Two stereo cameras look out over the robot's upper doors, and they need a housing. 3,000 a year.

A steel bracket carries both cameras and housing. Its two fixing faces look forward, 66 mm to either side of the centre, and are screwed from behind. Take the point midway between them as datum. The four lenses, each 9 mm across, are 14 and 46 mm to either side of the centre. Their fronts stand 19 mm forward and 15 mm down, looking 35 degrees below level. A flat infrared window, 120 x 28 x 1 mm with round ends, will be bonded on in front of them, square to their view.

The cap leaves 85.3 mm to each side and 19.3 above, falling to 16.4 at the centre. The doors leave 87 to each side and 36 below. There is room for 36 forward and 33 behind. The doors shut onto a sponge strip round the underside, so keep that smooth. Guests see and touch it.

It is a visible shell with a sloping flat for the window and fixings only from behind. I mould it in black ABS with a 2.5 mm wall. The shell narrows toward the front, so it leaves the mould straight forward without slides, and the underside has no rib or screw to spoil the sponge's contact.

The front is cut off by a plane 35 degrees below level, about 4 mm ahead of the lenses. With the wall between, the cameras clear the inside by roughly 1.4 mm.

The opening is 114 x 22 mm, which leaves the window a 3 mm border for its bond. Each lens has 6.5 mm of opening above and below it. Over 4 mm of distance that frees a view of nearly 60 degrees from the lens's edge.

Two cored bosses run back from the front wall to the bracket's faces and take 4.2 mm thread-forming screws. No fixing shows from outside.

CAD program (FreeCAD, mm):

```python
"""Sensor pod, drawn where it sits on the robot: the brief's datum is at (0, -230, 946), forward is -Y and up is +Z."""

import math
import FreeCAD as App
import Part
from FreeCAD import Vector

SIDES = (-1, 1)
FRONT = Vector(0, -1, 0)
PILOT = {4.2: 3.3}  # holes for thread-forming screws
POD_Z, POD_BACK, POD_HALF = 941, -198, (85, 24, 29)  # half width, height above and below
POD_ROWS = [(0, 1.0), (17, 0.985), (34, 0.955), (48, 0.89), (58, 0.77), (64, 0.56)]  # distance from the back, share of the height
POD_FACE_AT, POD_WINDOW, CAMERA_DIP = Vector(0, -252, 929), (120, 28), 35


def slope(angle):
    return math.tan(math.radians(angle))


POD_FACE = App.Placement(POD_FACE_AT, App.Rotation(Vector(1, 0, 0), 90 + CAMERA_DIP))
POD_SEATS = [Vector(side * 66, POD_BACK - 32, POD_Z + 5) for side in SIDES]


def cone(seat, d, long, draft):
    """d across at the seat, and wider by its draft toward the front."""
    return Part.makeCone(d / 2, d / 2 + long * slope(draft), long, seat, FRONT)


def boss(seat, screw, within, long=45):
    """A cored boss for a thread-forming screw, from its seat to the wall."""
    return cone(seat, 2 * screw - 0.8, long, 0.6).cut(cone(seat, PILOT[screw], long, -0.5)).common(within)


def bezier(poles):
    curve = Part.BezierCurve()
    curve.setPoles(poles)
    return curve.toShape()


def ring(half):
    full = half + [Vector(-p.x, p.y, p.z) for p in half[-2::-1]]
    return Part.Wire([bezier(full[k:k + 4]) for k in range(0, len(full) - 1, 3)])


def pod_section(y, share, depth):
    wide, above, below = POD_HALF
    w, a, b = wide - 45 * (1 - share) - depth, above * share - depth, below * share - depth
    front = [(0, -b), (0.3 * w, -b), (0.45 * w, -b), (0.6 * w, -b), (0.85 * w, -b), (w, -0.45 * b), (w, 2),
             (w, 0.6 * a), (0.9 * w, a), (0.68 * w, a), (0.45 * w, a), (0.3 * w, 0.88 * a), (0, 0.88 * a)]
    return ring([Vector(x, y, POD_Z + z) for x, z in front])


def pod_body(depth=0):
    sections = [pod_section(POD_BACK - out * (1 - depth / POD_ROWS[-1][0]), share, depth) for out, share in POD_ROWS]
    body = Part.makeLoft(sections, True, False, False, 8)  # solid, smooth, open, highest degree
    ahead = Part.makeBox(400, 400, 200, Vector(-200, -200, -depth))
    return body.cut(ahead.transformed(POD_FACE.toMatrix()))


def slot(length, width):
    """A slot in XY, centred on the origin."""
    r = width / 2
    x = length / 2 - r
    return Part.Face(Part.Wire([
        Part.LineSegment(Vector(-x, -r, 0), Vector(x, -r, 0)).toShape(),
        Part.Arc(Vector(x, -r, 0), Vector(x + r, 0, 0), Vector(x, r, 0)).toShape(),
        Part.LineSegment(Vector(x, r, 0), Vector(-x, r, 0)).toShape(),
        Part.Arc(Vector(-x, r, 0), Vector(-x - r, 0, 0), Vector(-x, -r, 0)).toShape(),
    ]))


pod = pod_body().cut(pod_body(2.5))
within = pod_body(1.2)
for seat in POD_SEATS:
    pod = pod.fuse(boss(seat, 4.2, within, 60))

window = slot(POD_WINDOW[0] - 6, POD_WINDOW[1] - 6).transformed(POD_FACE.toMatrix())
pod = pod.cut(window.translated(FRONT * -8).extrude(FRONT * 16))

result = pod
Part.show(result)
```
